Two bought air cylinders swing the leg of a hopping robot. Each has a plain round tail that has to be joined to a threaded rod end, in line. This block is the joint.

Datum: the rear face of the cylinder's cap, where the tail begins.
- Tail: 12 mm across, 13 mm long, with a 6 mm cross hole 8 mm from the datum.
- Cross pin: 6 mm, held by two clips that stand 19.3 mm apart.
- Rod end: reached by an M5 stud on the cylinder's axis, with a lock nut against the block's far face.
- Force: 120 N, push and pull, reversing at every hop.

Make two a year.

The clips leave 19.3 mm, so 19 mm square bar fits between them with its sides left as they come. The block is sawn from 6061-T6, then faced and bored on end, and the pin's hole is reamed in a jig.

The bore is 12 mm and 14 mm deep, 1 mm deeper than the tail is long, so the cap's face seats on the block and takes the push. The pin takes the pull. Beside the bore the walls are 3.5 mm thick: 120 N on 2 × 3.5 × 6 mm is 3 MPa, too little to wear the hole oval soon.

At 22 mm overall, 8 mm remains beyond the bore for the M5 thread, one and a half diameters in aluminium. The thread runs through into the bore, so it can be tapped right through. A lead-in at the mouth helps the tail in.

CAD program (build123d, mm):

```python
"""Tail block."""

from build123d import *

LEAD = 0.5
TAIL_D, TAIL_L, TAIL_PIN_AT = 12, 13, 8
TAIL_BLOCK, TAIL_BLOCK_L = 19, 22
TAIL_PIN_D = 6
Y = Vector(0, 1, 0)
DOWN = (Align.CENTER, Align.CENTER, Align.MAX)


def facing(point, normal, x_dir=None):
    """A place on a face, its z along the outward normal."""
    return Plane(origin=point, z_dir=normal, x_dir=x_dir).location


def led_in(diameter, depth):
    """A fitting hole with a lead-in, at the current locations."""
    CounterSinkHole(diameter / 2, diameter / 2 + LEAD, depth, 90)


with BuildPart() as block:
    Box(TAIL_BLOCK, TAIL_BLOCK, TAIL_BLOCK_L, align=DOWN)
    led_in(TAIL_D, TAIL_L + 1)
    Hole(5 / 2)
    with Locations(facing((0, 0, -TAIL_PIN_AT), Y)):
        Hole(TAIL_PIN_D / 2)

result = block.part
```
